The shaft of a ball screw axis turns at up to 3,000 rpm, takes 3 N m from a coupling with a 10 mm bore and carries 3,250 N of thrust either way. All positions run from the shoulder that locates it: toward the motor, a 30 mm stack of collars and bearings with 12 mm bores, then an M12 x 1 locknut 8 mm long, pulled up with 5.8 kN; the other way, a 10 by 26 by 8 mm bearing that starts at 286 mm and is kept by a DIN 471 circlip. The nut's 3.175 mm balls run on a 16.6 mm circle with a 5 mm right-hand lead, between 17 and 268 mm, and cross over the shaft's crest, which must stay below 16 mm. Thirty thousand are made a year, for a dusty workshop.

Rolling balls need a hard track, so I use 100Cr6 and harden only the track by induction, 1 mm deep under the groove. The shaft is turned from 15.875 mm bright bar, which stays under the 16 mm crest limit. The groove is chased while soft, then polished after hardening; journals and stub are ground.

The groove is a gothic arch with 1.7 mm flanks, so each ball touches at about 45° and carries thrust both ways. Its root is 13.35 mm across. The track is 286 mm long and ends at the second bearing's shoulder.

Toward the motor the 12 mm journal is followed by a 10.6 mm relief and 14 mm of thread, which starts 1 mm inside the stack so that the locknut can close it. The thread's crest is cut 0.08 mm under size to let the bearings pass. The stub is 10 by 15 mm; 3 N m twists it with 16 × 3,000 / (π × 10³) = 15 MPa.

CAD program (build123d, mm):

```python
"""Screw shaft. The fixed shoulder lies at z = 0, where the groove passes +X."""

import math
from functools import cache
from build123d import *

EDGE = 0.5  # chamfers and lead-ins
SMALL_EDGE = 0.3
SCREW_D = 15.875  # size 16, from 5/8 inch bright bar
LEAD = 5
BALL_CIRCLE_R = 8.3
FLANK_R = 1.7
FLANK_OFFSET = 0.075  # of each flank's centre from the ball's, both ways
SHOULDER_R, SHOULDER_RUNOUT = 0.5, 0.05
SEAM_FLOOR, SEAM_DEPTH, SEAM_ANGLE = 0.2, 0.15, 130  # the furrow along the crest
TRACK_L, TRACK_EDGE = 286, 0.8
JOURNAL_D, JOURNAL_L = 12, 27
LOCK_THREAD_LS = [14, 9]  # this shaft has the first, which stands out of the locknut; the second would end flush with it
THREAD_RELIEF_D, THREAD_RELIEF_W = 10.6, 2
LOCK_THREAD_Z = -JOURNAL_L - THREAD_RELIEF_W
STUB_D, STUB_L = 10, 15  # takes a 10 mm clamping coupling
TAIL_D, TAIL_L = 10, 11
CLIP_GROOVE_D, CLIP_GROOVE_W = 9.6, 1.15  # DIN 471 10 x 1: 1.1 H13 wide
UNDERCUT, GROOVE_W = 0.2, 1.1  # grinding relief at both shoulders
CENTRE_D, CENTRE_ANGLE = 3.5, 60
CENTRE_L = CENTRE_D / 2 / math.tan(math.radians(CENTRE_ANGLE / 2))
BEARING_W = 8


def groove_section(land_r):
    """The gothic arch with its rounded shoulders, as (radius, z), in a screw or a bore whose land has this radius."""
    out = 1 if land_r < BALL_CIRCLE_R else -1
    centre = Vector(BALL_CIRCLE_R + out * FLANK_OFFSET, -FLANK_OFFSET)
    root = Vector(centre.X - out * math.sqrt(FLANK_R**2 - FLANK_OFFSET**2), 0)
    crest_r = land_r + out * SHOULDER_RUNOUT
    shoulder_x = crest_r - out * SHOULDER_R
    shoulder = Vector(shoulder_x, centre.Y + math.sqrt((FLANK_R + SHOULDER_R) ** 2 - (centre.X - shoulder_x) ** 2))
    blend = centre + (shoulder - centre).normalized() * FLANK_R
    with BuildSketch() as section:
        with BuildLine():
            RadiusArc(root, blend, out * FLANK_R)
            RadiusArc(blend, (crest_r, shoulder.Y), -out * SHOULDER_R)
            Polyline((crest_r, shoulder.Y), (land_r + out * SMALL_EDGE, shoulder.Y), (land_r + out * SMALL_EDGE, 0))
            mirror(about=Plane.XZ)
        make_face()
    return section.sketch


def wound(section, arc=360):
    """A (radius, z) section swept along the lead from +X."""
    with BuildPart() as turn:
        with BuildLine() as path:
            Helix(LEAD, LEAD * arc / 360, BALL_CIRCLE_R)
        sweep(Plane.XZ * section, path.line, is_frenet=True)
    return turn.part


def leads(phase, length):
    return [(0, 0, phase % LEAD + k * LEAD) for k in range(-2, math.ceil(length / LEAD) + 1)]


def turned(outline):
    """A (radius, z) outline revolved about Z."""
    with BuildPart() as solid:
        with BuildSketch(Plane.XZ):
            Polygon(*outline, align=None)
        revolve(axis=Axis.Z)
    return solid.part


def drive_end_outline(thread_l):
    stub, journal, relief = STUB_D / 2, JOURNAL_D / 2, THREAD_RELIEF_D / 2
    step = LOCK_THREAD_Z - thread_l
    tip = step - STUB_L
    return [
        (0, tip + CENTRE_L), (CENTRE_D / 2, tip), (stub - EDGE, tip), (stub, tip + EDGE), (stub, step),
        (journal, step + journal - stub), (journal, LOCK_THREAD_Z), (relief, LOCK_THREAD_Z), (relief, -JOURNAL_L), (journal, -JOURNAL_L),
        (journal, -GROOVE_W), (journal - UNDERCUT, -GROOVE_W), (journal - UNDERCUT, 0), (0, 0)]


def track_outline():
    track, tail, clip, end = SCREW_D / 2, TAIL_D / 2, TRACK_L + BEARING_W, TRACK_L + TAIL_L
    return [
        (0, 0), (track - TRACK_EDGE, 0), (track, TRACK_EDGE), (track, TRACK_L - TRACK_EDGE), (track - TRACK_EDGE, TRACK_L),
        (tail - UNDERCUT, TRACK_L), (tail - UNDERCUT, TRACK_L + GROOVE_W), (tail, TRACK_L + GROOVE_W),
        (tail, clip), (CLIP_GROOVE_D / 2, clip), (CLIP_GROOVE_D / 2, clip + CLIP_GROOVE_W), (tail, clip + CLIP_GROOVE_W),
        (tail, end - EDGE), (tail - EDGE, end), (CENTRE_D / 2, end), (0, end - CENTRE_L)]


@cache
def screw_track():
    """The ball track with the journal for the second bearing."""
    blank = turned(track_outline())
    groove = wound(groove_section(SCREW_D / 2))
    floor, mouth = SCREW_D / 2 - SEAM_DEPTH, SEAM_FLOOR / 2 + 2 * SEAM_DEPTH * math.tan(math.radians(SEAM_ANGLE / 2))
    with BuildSketch() as vee:
        Polygon((floor, -SEAM_FLOOR / 2), (floor + 2 * SEAM_DEPTH, -mouth), (floor + 2 * SEAM_DEPTH, mouth), (floor, SEAM_FLOOR / 2), align=None)
    seam = wound(vee.sketch)
    with BuildPart() as track:
        add(blank, rotation=(0, 0, 90))
        with Locations(*leads(0, TRACK_L)):
            add(groove, mode=Mode.SUBTRACT)
        with Locations(*leads(LEAD / 2, TRACK_L)):
            add(seam, mode=Mode.SUBTRACT)
    return track.part


thread_l = LOCK_THREAD_LS[0]

track, drive_end = screw_track(), turned(drive_end_outline(thread_l))
with BuildPart() as shaft:
    add(track)
    add(drive_end)

result = shaft.part
```
